We need the soft backbone of an inflatable surface that holds a floating person. X runs from the base board's centre, Y from the centre line, Z from the floor.

- Clamp: grips from X 353, between Z 6 and 15; four 8 mm sleeves at X 375, Y ±51 and ±86. It must seize the backbone but leave the air lines open.
- Arms, in opposite pairs, resting at Z 5.5: at X 1055, from Y 46 to 156, 178 wide; at X 1615 and 1898, from Y 52 to 176, 196 wide.
- Buried: six 6 mm air lines at Z 10.5, Y ±20, ±12 and ±4, one pair turning out at each arm pair; a 0.5 mm tape at Z 6; under each arm pair a stay 290 × 60 × 4 from Z 1.5.
- Below: a 1.5 mm closing sheet from X 396.
- Tether tie, 4.8 wide, at X 2050: 16 N.

Each arm tip carries 2.65 N. Two a year.

Everything buried has to stay put while the rubber sets, so I cast the spine in silicone round the lines, tape and stays. Pegs in the lower mould rise to Z 9 and cradle each line 1.5 mm deep. Lands carry the tape. Both leave hollows underneath, which the closing sheet covers. The pegs can't hold a line down, and an empty one floats: it weighs about 17 g a metre and displaces about 31 g of liquid silicone. So before the pour a straight 3 mm steel rod, 55 g a metre, goes into each line from the clamp end as far as its bend, and is drawn out once the rubber has set.

The core tops out at Z 15. That gives 1.5 mm of rubber over the lines, with 2 mm between neighbours. Outside the core the rim is only 4.5 mm thick, and four pairs of windows are left open down to the closing sheet to save weight.

Each arm gets a recess in its own outline, down to Z 5.5, so it is located while the bond cures.

In the clamp the rubber fills the 9 mm gap exactly. Only a bead 10 mm wide and 0.4 mm high is squeezed, about 4%, which grips without closing the lines. Two slots at X 2050, cut through the tape as well, let the tie pass round its middle 9 mm.

The model, in build123d:

```python
"""Spine. Cast round the six air lines, the tape and the three stays."""

from collections import namedtuple
from build123d import *

LEAF_T = 3
CLAMP_X1 = 405
NOTCH_X = 353
UNDER_T, UNDER_X1 = 3, 395  # lower clamp plate
CLAMP_GAP = 9
UNDER_Z = LEAF_T
TONGUE_Z = UNDER_Z + UNDER_T
CLAMP_Z = TONGUE_Z + CLAMP_GAP
BOLT_X = 375
CLAMP_BOLTS = [(BOLT_X, s * y) for s in (1, -1) for y in (51, 86)]
SLEEVE_D = 8
SPINE_END = 2078
WEB_T, LEDGE_Z, SEAT_Z, RIM_Z, CORE_Z = 1.5, 4, 5.5, 6, CLAMP_Z  # levels above the floor
TONGUE_HALF, BEAD_W, BEAD_H = 97, 10, 0.4  # the clamp squeezes the bead flat
WEB_X0 = UNDER_X1 + 1
SHORT_X, LONG_X = 1055, (1615, 1898)
BAY_X = sum(LONG_X) / 2
SPINE_EDGE = [
    [(378, TONGUE_HALF), (405, 88), (438, 76), (464, 68), (491, 62), (520, 59), (570, 58)],
    [(810, 58), (860, 62), (887, 67), (913, 76), (939, 89), (958, 104), (969, 118)],
    [(984, 156)], [(1126, 156)],
    [(1141, 118), (1146, 105), (1155, 93), (1181, 76), (1232, 65), (1309, 75), (1397, 99), (1441, 112), (1474, 125), (1496, 139), (1516, 158), (1532, 176)],
    [(BAY_X + x, y) for x, y in ((-58, 176), (-49, 161), (-38, 149), (-21, 139), (0, 135), (21, 139), (38, 149), (49, 161), (58, 176))],
    [(1980, 176)],
    [(1993, 133), (1999, 119), (2011, 101), (2025, 84), (2040, 72), (2058, 62), (SPINE_END, 57)],
]
CORE_ROWS = [(CLAMP_X1 - 2, 42, 45), (820, 42, 45), (930, 44, 56), (985, 50, 90), (1092, 50, 90), (1115, 44, 60), (1160, 33, 48), (1300, 33, 48), (1450, 33, 60),
    (1555, 56, 100), (SPINE_END, 56, 100)]
WINDOWS = [
    [[(CLAMP_X1, 41)], [(935, 40), (964, 43), (977, 56), (970, 70), (952, 74), (913, 62), (870, 52), (824, 48), (760, 47)], [(560, 47), (480, 49), (CLAMP_X1, 57)]],
    [[(1490, 29), (1522, 36), (1538, 56), (1526, 80), (1484, 96), (1418, 84), (1352, 68), (1286, 56), (1222, 52), (1165, 58), (1121, 66), (1104, 60), (1099, 48),
        (1107, 35), (1128, 31)]],
    [[(1768, 23), (1800, 32), (1814, 55), (1800, 80), (1760, 92), (1720, 82), (1690, 58), (1677, 36), (1681, 26), (1694, 23)]],
    [[(2012, 41), (2024, 47), (2019, 68), (2008, 88), (1992, 100), (1968, 87), (1955, 64), (1964, 46), (1982, 41)]],
]
LEDGES = [
    [[(1496, 33), (1534, 36), (1552, 58), (1538, 88), (1488, 107), (1418, 93), (1352, 74), (1290, 53)]],
    [[(1776, 27), (1814, 32), (1834, 57), (1812, 88), (1762, 102), (1720, 90), (1696, 58)]],
]
BAY_LEDGE = (165, 50, 42)  # middle and half axes of the thin lip between the long arms
LINE_D, LINE_BORE, LINE_Z, LINE_BEND = 6, 4, 10.5, 18  # potted air lines
SADDLE_D, SADDLE_Z, SADDLE_PITCH, SADDLE_STAGGER = 7, 9, 210, 12  # pegs of the mould that carry each line
CHANNEL_W, CHANNEL_END = (48, 32, 32, 32), 2030  # in the underside, from stay to stay
FLUTE_X, FLUTE_Y, FLUTE_W, FLUTE_Z = (460, 1010), 33, 8, 12  # beside the neck's channel
TAPE_HALF, TAPE_NECK, TAPE_HEAD, TAPE_T = 18, 26, 64, 0.5
STAY_L, STAY_W, STAY_R, STAY_T = 290, 60, 10, SEAT_Z - WEB_T  # takes the moment of one arm's root to the opposite one
POST_W, POST_END = 12, 72  # a post of the mould at each arm's nose holds the line's end, and the stay by its slot
TIE_X = 2050
TIE_T = 1.2
TIE_HALF = 4.5
TIE_SLOT = (6, 3)
Arm = namedtuple("Arm", "nose seat tip side pad chambers curl centre")
LONG = Arm(nose=(52, 21), seat=176, tip=575, chambers=43, curl=180, centre=(310, 90),
           side=[(89, 114), (98, 133), (93, 154), (85, 176), (74, 205), (65, 236), (53, 285), (45, 340), (37, 410), (29, 492), (22, 569)],
           pad=[(15, 91), (38, 91), (85, 128), (66, 172), (15, 172)])
SHORT = Arm(nose=(46, 14), seat=156, tip=500, chambers=37, curl=150, centre=(270, 78),
            side=[(81, 101), (89, 119), (85, 135), (78, 152), (67, 178), (58, 205), (46, 257), (36, 330), (28, 415), (20, 494)],
            pad=[(15, 83), (35, 83), (77, 117), (62, 152), (15, 152)])
NOSE_R, TIP_R = 22, 5
ROOT_T = 28
PAIRS = [("short", SHORT_X, SHORT, 20), ("middle", LONG_X[0], LONG, 12), ("end", LONG_X[1], LONG, 4)]
UP = (Align.CENTER, Align.CENTER, Align.MIN)
SUB = Mode.SUBTRACT
STAY_XS = [x for _, x, _, _ in PAIRS]
SADDLES = [(peg, s * y) for _, x, _, y in PAIRS for s in (1, -1)
           for peg in range(x - STAY_W // 2 - SADDLE_D - SADDLE_STAGGER * (s < 0), FLUTE_X[0], -SADDLE_PITCH) if all(abs(peg - stay) > STAY_W / 2 for stay in STAY_XS)]


def outline(runs, plane=Plane.XY):
    """A face bounded by smooth curves through each run of points, with straight lines from run to run."""
    with BuildSketch(plane) as sketch:
        with BuildLine():
            for run, following in zip(runs, runs[1:] + runs[:1]):
                if len(run) > 1:
                    Spline(*run)
                Line(run[-1], following[0])
        make_face()
    return sketch.sketch


def flipped(runs):
    return [[(x, -y) for x, y in run[::-1]] for run in runs[::-1]]


def spine_plan():
    half = [[(NOTCH_X, TONGUE_HALF)], *SPINE_EDGE]
    return outline(half + flipped(half))


def arm_plan(arm):
    y, half = arm.nose
    last = arm.side[-1]
    with BuildSketch() as sketch:
        with BuildLine():
            nose = FilletPolyline((0, y), (half, y), arm.side[0], radius=NOSE_R)
            side = Spline(*arm.side, tangents=(nose % 1, (Vector(last) - Vector(arm.side[-2])).normalized()), tangent_scalars=(1, 1))
            corner = TangentArc(last, (last[0] - TIP_R - 1, arm.tip), tangent=side % 1)
            Line(corner @ 1, (0, arm.tip))
            mirror(about=Plane.YZ)
        make_face()
    return sketch.sketch


def feed_line(pair, bore=LINE_BORE, prints=0):
    """An air line from the clamp's notch to the root of an arm, about its own middle plane."""
    _, x, arm, y = pair
    with BuildPart() as part:
        with BuildLine():
            FilletPolyline((NOTCH_X - prints, y), (x, y), (x, arm.nose[0] + prints), radius=LINE_BEND)
        with BuildSketch(Plane((NOTCH_X - prints, y, 0), z_dir=(1, 0, 0))):
            Circle(LINE_D / 2)
            if bore:
                Circle(bore / 2, mode=SUB)
        sweep()
    return part.part


LINE_PLACES = [Pos(0, 0, LINE_Z) * Rot(turn, 0, 0) for turn in (0, 180)]
STAY_PLACES = [Pos(x, 0, WEB_T) for x in STAY_XS]


def make_spine_tape():
    """Polyester mesh that carries the pull from the tether tie to the clamp's two inner sleeves."""
    half = [(NOTCH_X, TAPE_HEAD), (UNDER_X1 - 5, TAPE_HEAD), (UNDER_X1, 2 * TAPE_HALF), (UNDER_X1 + 60, TAPE_NECK), (SHORT_X - STAY_W / 2, TAPE_NECK),
            (SHORT_X + STAY_W / 2, TAPE_HALF), (SPINE_END, TAPE_HALF)]
    with BuildPart() as part:
        with BuildSketch():
            Polygon(*[(x, -y) for x, y in half], *half[::-1], align=None)
            with Locations(*[p for p in CLAMP_BOLTS if abs(p[1]) < TAPE_HEAD]):
                Circle(SLEEVE_D / 2, mode=SUB)
            with Locations(*SADDLES):
                Circle(SADDLE_D / 2, mode=SUB)
            with Locations(*[(TIE_X, s * (TIE_HALF + TIE_SLOT[1] / 2)) for s in (1, -1)]):
                Rectangle(*TIE_SLOT, mode=SUB)
        extrude(amount=TAPE_T)
    return part.part


def make_cross_stay():
    with BuildPart() as part:
        with BuildSketch():
            RectangleRounded(STAY_W, STAY_L, STAY_R)
            with Locations(*[(0, s * (SHORT.nose[0] + POST_END) / 2) for s in (1, -1)]):
                Rectangle(POST_W, POST_END - SHORT.nose[0], mode=SUB)
        extrude(amount=STAY_T)
    return part.part


def spine_hollows():
    """What the lower mould leaves in the spine: its lands carry the tape, its pegs and posts the lines."""
    starts, ends = [WEB_X0, *[x + STAY_W / 2 for x in STAY_XS]], [*[x - STAY_W / 2 for x in STAY_XS], CHANNEL_END]
    with BuildPart() as part:
        for start, end, width in zip(starts, ends, CHANNEL_W):
            with Locations(((start + end) / 2, 0, WEB_T)):
                Box(end - start, width, TONGUE_Z - WEB_T, align=UP)
        with Locations(*[(sum(FLUTE_X) / 2, s * FLUTE_Y, WEB_T) for s in (1, -1)]):
            Box(FLUTE_X[1] - FLUTE_X[0], FLUTE_W, FLUTE_Z - WEB_T, align=UP)
        with Locations(*[(x, y, WEB_T) for x, y in SADDLES]):
            Cylinder(SADDLE_D / 2, SADDLE_Z - WEB_T, align=UP)
        for _, x, arm, _ in PAIRS:
            with Locations(*[(x, s * (arm.nose[0] + POST_END) / 2, WEB_T) for s in (1, -1)]):
                Box(POST_W, POST_END - arm.nose[0], STAY_T, align=UP)
    return part.part


def spine_skin():
    """Core, rims, windows and the seats of the arms."""
    with BuildPart() as skin:
        for x, top, foot in CORE_ROWS:
            with BuildSketch(Plane.YZ.offset(x)):
                Polygon((-foot, RIM_Z), (foot, RIM_Z), (top, CORE_Z), (-top, CORE_Z), align=None)
        loft(ruled=True)
        with Locations((WEB_X0, 0, WEB_T)):
            Box(SPINE_END - WEB_X0, 3 * LONG.seat, RIM_Z - WEB_T, align=(Align.MIN, Align.CENTER, Align.MIN))
        with Locations((NOTCH_X, 0, TONGUE_Z)):
            Box(CORE_ROWS[0][0] - NOTCH_X, 3 * TONGUE_HALF, CLAMP_GAP, align=(Align.MIN, Align.CENTER, Align.MIN))
        with Locations((BOLT_X, 0, CLAMP_Z)):
            Box(BEAD_W, 3 * TONGUE_HALF, BEAD_H, align=UP)
        extrude(spine_plan(), ROOT_T, dir=(0, 0, 1), mode=Mode.INTERSECT)
        for runs in WINDOWS:
            for side in (runs, flipped(runs)):
                extrude(outline(side), ROOT_T, dir=(0, 0, 1), mode=SUB)
        for runs in LEDGES:
            for side in (runs, flipped(runs)):
                extrude(outline(side, Plane.XY.offset(LEDGE_Z)), ROOT_T, dir=(0, 0, 1), mode=SUB)
        for _, x, arm, _ in PAIRS:
            wide, shoulder = arm.side[1]
            for turn in (0, 180):
                with BuildSketch(Plane(Pos(x, 0, SEAT_Z) * Rot(0, 0, turn))):
                    add(arm_plan(arm))
                    Polygon((-wide + 1, shoulder - 8), (wide - 1, shoulder - 8), (wide + 12, arm.seat + 1), (-wide - 12, arm.seat + 1), align=None)
                extrude(amount=ROOT_T, dir=(0, 0, 1), mode=SUB)
        with BuildSketch(Plane.XY.offset(LEDGE_Z)):
            with Locations((BAY_X, BAY_LEDGE[0]), (BAY_X, -BAY_LEDGE[0])):
                Ellipse(*BAY_LEDGE[1:])
        extrude(amount=ROOT_T, mode=SUB)
        with Locations(*CLAMP_BOLTS):
            Cylinder(SLEEVE_D / 2, ROOT_T, align=UP, mode=SUB)
        with Locations(*[(TIE_X, s * (TIE_HALF + TIE_SLOT[1] / 2)) for s in (1, -1)]):
            Box(*TIE_SLOT, ROOT_T, align=UP, mode=SUB)
        with Locations((TIE_X, 0, WEB_T)):
            Box(TIE_SLOT[0], 2 * TIE_HALF, TIE_T + 0.3, align=UP, mode=SUB)
        add(spine_hollows(), mode=SUB)
    return skin.part


with BuildPart() as part:
    add(spine_skin())
    for pair in PAIRS:
        with Locations(*LINE_PLACES):
            add(feed_line(pair, bore=0, prints=1), mode=SUB)
    with Locations((0, 0, TONGUE_Z)):
        add(make_spine_tape(), mode=SUB)
    with Locations(*STAY_PLACES):
        add(make_cross_stay(), mode=SUB)

result = part.part
```
